This part holds two live contacts for a robot's slide-in battery pack and guides the pack's end onto them. The pack is 38.4 mm wide and 20.5 mm high, with 8 mm radii on its upper edges. Take the middle of its lower edge, at the contact end, as datum. The contacts sit 14.5 mm to either side and 4.5 mm up. Each has a 2 mm pin, a hexagon collar 5 mm across and 2 mm thick, and an M2.5 stud that ends 6.8 mm behind the pack, with a solder tag and nut (2.3 mm together) and a 1.4 mm lead that leaves upward. They carry up to 5 A and must not turn or be touched by accident. The chassis plate is 3.5 mm below, with screw holes 7 mm to either side, 3.5 mm behind the pack; its edge is 8.5 mm behind. The pack slides on a shoe on that plate, 3 mm thick with a 0.5 mm liner, which holds it at this height and starts 8.5 mm along the pack from the contact end. A finger must be able to push the pack off. Twenty a year.

Live parts need an insulator with pockets on both sides, and 20 a year don't justify a mould, so this is printed in ABS, standing on its end wall.

The end wall is 7 mm thick. On the pack's side, hexagon pockets hold the contacts' collars against turning. On the back, wells 9.5 mm wide and 3.2 mm deep take the 2.3 mm of tag and nut. The stud's end stays 0.2 mm below the surface, so flat metal laid across doesn't short the contacts. A round 12 mm fingertip would still dip 2.3 mm into an open well and touch the stud. So once the nuts are tight and the leads soldered, each well is covered with a strip of 0.5 mm self-adhesive polycarbonate, 12 mm wide and 20 mm high, centred sideways on the contact and flush with the hood's lower edge. It ends 1 mm short of the plate's edge. The strips are separate pieces, so the model below shows the wells open, as they must be to fit the nuts. Channels 3.5 mm wide lead the wires up and out.

A sleeve with 1.8 mm walls reaches 8 mm over the pack, with 0.3 mm of play at each side and a 1 mm flare at its mouth, so the pack is lined up before it meets the 4.5 mm pins.

A 16 mm hole between the contacts lets a finger push the pack out. Two tapping screws from below enter pilot holes 9 mm deep, which end short of that hole.

The part in CadQuery (millimetres):

```python
"""Battery hood. The origin is the middle of the pack's lower edge at its contact end; y is up, and z runs along the pack, away from the end wall."""

import math

import cadquery as cq

PACK_WIDTH = 38.4
PACK_HEIGHT = 20.5
PACK_R = 8
SHOE_BASE = 3
LINER = 0.5
PACK_LIFT = SHOE_BASE + LINER
PACK_PLAY = 0.3
CONTACT_Y = 14.5
CONTACT_Z = 4.5
CONTACT_HOLE = 2.6
CONTACT_AF = 5
CONTACT_COLLAR = 2
CONTACT_WELL_D, CONTACT_WALL, LEAD_CHANNEL = 9.5, 3.8, 3.5  # the live nuts, tags and leads lie sunk in the hood, and an insulating strip is stuck over each well
HOOD_END, HOOD_REACH, HOOD_WALL, HOOD_HEADROOM, HOOD_FLARE = 7, 8, 1.8, 1, 1
HOOD_SCREW_Y, HOOD_PILOT, HOOD_PILOT_DEPTH = 7, 2.3, 9
PUSH_HOLE_D, PUSH_HOLE_Z = 16, 13  # a finger pushes the pack off its contacts


def pack_outline(beside=0.0, above=0.0, below=0.0):
    half, top = PACK_WIDTH / 2 + beside, PACK_HEIGHT + above
    corners = [(-half, -below), (half, -below), (half, top), (-half, top), (-half, -below)]
    return cq.Sketch().polygon(corners).vertices(">Y").fillet(PACK_R + beside).reset()


CONTACTS = [(s * CONTACT_Y, CONTACT_Z) for s in (1, -1)]

hood = (
    cq.Workplane("XY", origin=(0, 0, -HOOD_END))
    .placeSketch(pack_outline(PACK_PLAY + HOOD_WALL, HOOD_HEADROOM + HOOD_WALL, PACK_LIFT))
    .extrude(HOOD_END + HOOD_REACH)
)
cavity = (
    cq.Workplane("XY")
    .placeSketch(pack_outline(PACK_PLAY, HOOD_HEADROOM, PACK_LIFT))
    .extrude(HOOD_REACH)
)
hood = hood.cut(cavity)

# the flare runs round the inner edge of the mouth
mouth_x = PACK_WIDTH / 2 + PACK_PLAY + HOOD_WALL / 2
mouth_top = PACK_HEIGHT + HOOD_HEADROOM + HOOD_WALL / 2
hood = hood.edges(
    cq.selectors.BoxSelector(
        (-mouth_x, -PACK_LIFT - 1, HOOD_REACH - 0.1),
        (mouth_x, mouth_top, HOOD_REACH + 0.1),
        boundingbox=True,
    )
).chamfer(HOOD_FLARE)

collars = (
    cq.Workplane("XY")
    .pushPoints(CONTACTS)
    .polygon(6, (CONTACT_AF + 0.3) / math.cos(math.pi / 6))
    .extrude(-CONTACT_COLLAR)
)
wells = (
    cq.Workplane("XY", origin=(0, 0, -CONTACT_WALL))
    .pushPoints(CONTACTS)
    .circle(CONTACT_WELL_D / 2)
    .extrude(-HOOD_END)
)
lead_channels = (
    cq.Workplane("XY", origin=(0, 0, -CONTACT_WALL))
    .pushPoints([(x, y + PACK_HEIGHT / 2) for x, y in CONTACTS])
    .rect(LEAD_CHANNEL, PACK_HEIGHT)
    .extrude(-HOOD_END)
)
contact_holes = cq.Workplane("XY").pushPoints(CONTACTS).circle(CONTACT_HOLE / 2).extrude(-HOOD_END)
push_hole = cq.Workplane("XY").center(0, PUSH_HOLE_Z).circle(PUSH_HOLE_D / 2).extrude(-HOOD_END)
pilots = (
    cq.Workplane("XZ", origin=(0, -PACK_LIFT, 0))
    .pushPoints([(s * HOOD_SCREW_Y, -HOOD_END / 2) for s in (1, -1)])
    .circle(HOOD_PILOT / 2)
    .extrude(-HOOD_PILOT_DEPTH)
)

result = (
    hood.cut(collars)
    .cut(wells.union(lead_channels))
    .cut(contact_holes)
    .cut(push_hole)
    .cut(pilots)
)
```
